- Front window of a walk-up coffee kiosk. Customers watch the robot through it from the front and round both corners, with nothing in the view.
- Frame: 1,530 mm wide, front corners rounded 215 mm. Side posts stand 295 mm behind the front face; side walls begin 309 mm behind it.
- M5 threads in each post, at 1,000, 1,060, 1,400, 1,700 and 1,990 mm above the ground.
- Below: body panels end at 978 mm. Above: a fascia hangs from 2,098 down to 2,020 mm, its inner face 8.5 mm outside the frame.
- Two steel trims, 1.5 mm thick, are glued to the window's outside from 975 to 1,082 mm. The two lowest screws on each side pass through them too, in slots 5.5 mm high.
- The welded frame may be 2 mm out. Indoor temperatures shift by 25 K.
- People lean on it and it travels in vans; two fitters lift it on.
- One per kiosk, 100 a year.

An unbroken view round two corners rules out flat panes with posts between them. Bent glass would need a costly form and weigh over 30 kg. Tinted acrylic, 6 mm thick, comes to about 16 kg and can be draped hot over a simple form.

Laid flat, the window measures 1,971 × 1,110 mm. Cast acrylic can shrink by 2% when it is first heated, about 20 mm between the end screws, so holes cut beforehand would miss the posts. The blank is therefore 2,030 × 1,150 mm, and its edges and slots are routed in a jig after bending. Formed, it is an open U that lies on the frame with 215 mm inside corners, and it springs a little to meet the posts.

It runs from 980 to 2,090 mm, so the top edge hides 70 mm up behind the fascia with 2.5 mm to spare. The five fixings on each side are slots 10.6 mm long from front to back, for the frame's error; the lower two are 6.6 mm high and the upper three 8 mm. Up and down, acrylic outgrows steel by about 1.4 mm between the end screws at 25 K. The glued trim can shift only 0.25 mm on its screws. A top slot 6.6 mm high would add 0.8 mm: 1.05 mm in all, about 0.4 mm too little. At 8 mm it adds 1.5 mm, which allows 1.75 mm, and still nearly 1.6 mm where a post is 2 mm out and its screw sits in the slot's round end.

The part in OpenSCAD (millimetres):

```openscad
// Glazing. The origin lies on the ground, midway between the sides and 720 mm behind the frame's front face; y points to the rear and z up.

$fn = 96;
CORNER_FN = 360;
eps = 1;

CLEAR_M6 = 6.6;  // clearance hole for M6 screws
SIDE_X = 765;
FRONT_Y = -720;
CORNER = 215;
GLASS = 6;
POST_Y = -425;
WRAP_END = -412;
GLAZING_Z = [980, 2090];
FRAME_PLAY = 2;
TRIM_SCREWS = [1000, 1060];
GLAZING_SCREWS = [1400, 1700, 1990];
GROWTH_SLOT = 8;  // height of the upper slots, so that the acrylic can grow

// The frame's outline, grown by out; it runs on behind the end of the wrap.
module outline(out) {
    x = SIDE_X - CORNER;
    y = FRONT_Y + CORNER;
    offset(r = CORNER + out, $fn = CORNER_FN)
        translate([-x, y])
            square([2 * x, WRAP_END - y + CORNER]);
}

// A band of thickness t round the front corners.
module wrap(t, zs) {
    x = SIDE_X + t + eps;
    y = FRONT_Y - t - eps;
    translate([0, 0, zs[0]])
        linear_extrude(zs[1] - zs[0])
            intersection() {
                difference() {
                    outline(t);
                    outline(0);
                }
                translate([-x, y])
                    square([2 * x, WRAP_END - y]);
            }
}

// Slots through both sides, lying along y.
module slots(length, width, zs) {
    for (z = zs)
        translate([0, POST_Y, z])
            rotate([90, 0, 90])
                linear_extrude(2 * (SIDE_X + GLASS + eps), center = true)
                    hull()
                        for (s = [-1, 1])
                            translate([s * (length - width) / 2, 0])
                                circle(d = width);
}

difference() {
    wrap(GLASS, GLAZING_Z);
    slots(CLEAR_M6 + 2 * FRAME_PLAY, CLEAR_M6, TRIM_SCREWS);
    slots(CLEAR_M6 + 2 * FRAME_PLAY, GROWTH_SLOT, GLAZING_SCREWS);
}
```
